Two jaws of a laboratory flask clamp hinge on this part. The fixed jaw's head is 10 mm high with a slot in its middle; the moving jaw's 4 mm tongue turns in that slot, through 36° in all, and both have 3.1 mm holes. Tightening the clamp hard by hand puts 165 N across the hinge. The jaws must come apart for cleaning with simple tools, the part goes in from above, and nothing stands close over or under the head. It lives in steam above a bath. Three hundred a year are wanted.

A headed pin with a spring clip holds safely and comes out with a screwdriver. It is turned from stainless 304 and tumbled to take off the burrs.

The shank is 3 mm in diameter, 0.1 mm under the holes, so the jaw swings freely. The tongue loads it in double shear: 165 / (2 × 7.07) = 12 MPa, far below what 304 bears.

A 4 mm collar rests on top of the fixed jaw, and a 5.5 mm head above it gives the fingers something to pull. Under the jaw, a groove 2.3 mm in diameter and 0.65 mm wide takes a standard DIN 6799 clip. It starts 10.3 mm below the collar, so the 10 mm head keeps about 0.3 mm of end play and the clip never pinches it. The shank runs 1.2 mm past the groove, enough to back up the clip, and its end is chamfered to find the holes.

CAD program (FreeCAD, mm):

```python
"""Pivot pin."""

import FreeCAD as App
import Part
from FreeCAD import Vector

HEAD_H = 10
PIN_GROOVE = (-HEAD_H - 0.95, -HEAD_H - 0.3)


def turned(*points):
    """A body of revolution about z, from (diameter, z) corners."""
    profile = [(0, points[0][1]), *[(d / 2, z) for d, z in points], (0, points[-1][1])]
    corners = [Vector(x, 0, z) for x, z in profile]
    face = Part.Face(Part.makePolygon(corners + corners[:1]))
    return face.revolve(Vector(0, 0, 0), Vector(0, 0, 1), 360)


low, high = PIN_GROOVE

result = turned((2.6, low - 1.2), (3, low - 1), (3, low), (2.3, low), (2.3, high), (3, high), (3, 0), (4, 0), (4, 3), (5.5, 3), (5.5, 4.5))
Part.show(result)
```
